- Closes part of the back of a robot's body and carries three rocker switches, one for each motor drive, and a lamp.
- Side walls: 104 mm apart inside, with M4 screws coming in from outside at heights 818 and 844 mm above the floor, 36 mm behind the body's mid-plane. The walls' rear edges are at 42 mm.
- Height free for the panel: 806 mm, a circuit board's top edge, to 856 mm, the next panel's lower edge.
- Switches: cut-out 13 × 19.4 mm, rim 15 × 21, snaps that catch 2 mm behind the rim, lugs reaching 17 mm in. Lamp: 6 mm hole, same snap.
- In front of it, on the body's axis, stands a gear case of 26 mm radius.
- Only finger loads; indoors.
- Two a year.

Depth comes first. With the face flush with the walls at 42 mm, the switches' lugs would end at 25 mm and touch the gear case. The face therefore stands at 47 mm, which leaves about 4 mm.

The panel is a shallow channel of 2 mm 5052-H32, the thickness that the snaps want, and an alloy that folds well. It is laser-cut and folded twice, with 2 mm inside radii. Its 18 mm legs lie against the side walls. The screws come from outside and nobody can hold a nut behind them, so each leg has two 5.4 mm holes for M4 clinch nuts, 11 mm in from the face.

It is 40 mm high, from 811 to 851, and leaves 5 mm to the board and to the next panel. The switches stand upright in a row at 19 mm pitch, which keeps 4 mm between rims, with the lamp beside them. All openings stay clear of the bends.

The model, in build123d:

```python
"""Switch panel. z = 0 is its outer face, 47 mm behind the body's mid-plane, and z points forward into the body; y is the height above the floor."""

from build123d import *

TOP_Z = 896  # upper face of the body
CLINCH_HOLE = 5.4  # M4 self-clinching nut
SHEET_T, BEND_R = 2, 2
INNER_X = 52
RAIL_Y = 36  # the two rows of screws in a side frame
TOP_T = 10
TOP_PANEL_Z, SWITCH_PANEL_Z = (856, TOP_Z - TOP_T), (811, 851)
TOP_PANEL_SCREWS, SWITCH_PANEL_SCREWS = [871], [818, 844]
PANEL_Y, PANEL_LEG = 47, 18
ROCKER_CUT = (13, 19.4)
MAIN_SWITCH, DRIVE_SWITCHES = (11, 871), [(-32 + 19 * k, 826) for k in range(3)]
LAMP, LAMP_D = (24, 826), 6
RECEIVER, RECEIVER_D = (36, 858), 12  # infrared eye in the front panel
UP, DOWN = (Align.CENTER, Align.CENTER, Align.MIN), (Align.CENTER, Align.CENTER, Align.MAX)


def at(origin, z=(0, 0, 1), x=None):
    """A place whose z and x axes point the given ways."""
    return Plane(origin=origin, z_dir=z, x_dir=x or ((0, 1, 0) if abs(Vector(z).X) > 0.5 else (1, 0, 0))).location


def bore(d, depth):
    Cylinder(d / 2, depth, align=DOWN, mode=Mode.SUBTRACT)


def flange_section(plane, leg, t=SHEET_T, r=BEND_R):
    """A right-angle bend that leaves a sheet at the plane's origin along x, and its leg, which rises along y."""
    with BuildSketch(plane) as section:
        with Locations((0, r + t)):
            Circle(r + t)
            Circle(r, mode=Mode.SUBTRACT)
            Rectangle(r + t, r + t, align=(Align.MIN, Align.MAX), mode=Mode.INTERSECT)
        with Locations((r, r + t)):
            Rectangle(t, leg - r - t, align=Align.MIN)
    return section.sketch


def upright(x, y, way):
    """The upright plane through (x, y) whose x axis points the given way."""
    return Plane(origin=(x, y, 0), x_dir=way, z_dir=Vector(way).cross(Vector(0, 0, 1)))


def panel_cuts(kind):
    """Openings of a panel, seen from inside; y is the height above the floor."""
    with BuildSketch() as cuts:
        if kind == "front":
            with Locations(RECEIVER):
                Circle(RECEIVER_D / 2)
        else:
            with Locations(*[(-x, z) for x, z in ([MAIN_SWITCH] if kind == "top" else DRIVE_SWITCHES)]):
                Rectangle(*ROCKER_CUT)
        if kind == "switch":
            with Locations((-LAMP[0], LAMP[1])):
                Circle(LAMP_D / 2)
    return cuts.sketch


PANELS = {
    "top": (TOP_PANEL_Z, TOP_PANEL_SCREWS),
    "switch": (SWITCH_PANEL_Z, SWITCH_PANEL_SCREWS),
    "front": ((SWITCH_PANEL_Z[0], TOP_PANEL_Z[1]), SWITCH_PANEL_SCREWS + TOP_PANEL_SCREWS),
}
FOLD = BEND_R + SHEET_T


def panel_holes(kind):
    return [((s * INNER_X, z, PANEL_Y - RAIL_Y), (s, 0, 0)) for s in (-1, 1) for z in PANELS[kind][1]]


kind = "switch"

low, high = PANELS[kind][0]
with BuildPart() as channel:
    with Locations((0, (low + high) / 2)):
        Box(2 * (INNER_X - FOLD), high - low, SHEET_T, align=UP)
    for s in (-1, 1):
        extrude(flange_section(upright(s * (INNER_X - FOLD), (low + high) / 2, (s, 0, 0)), PANEL_LEG), (high - low) / 2, both=True)
    extrude(panel_cuts(kind), SHEET_T, dir=(0, 0, 1), mode=Mode.SUBTRACT)
    with Locations(*[at(*hole) for hole in panel_holes(kind)]):
        bore(CLINCH_HOLE, SHEET_T)

result = channel.part
```
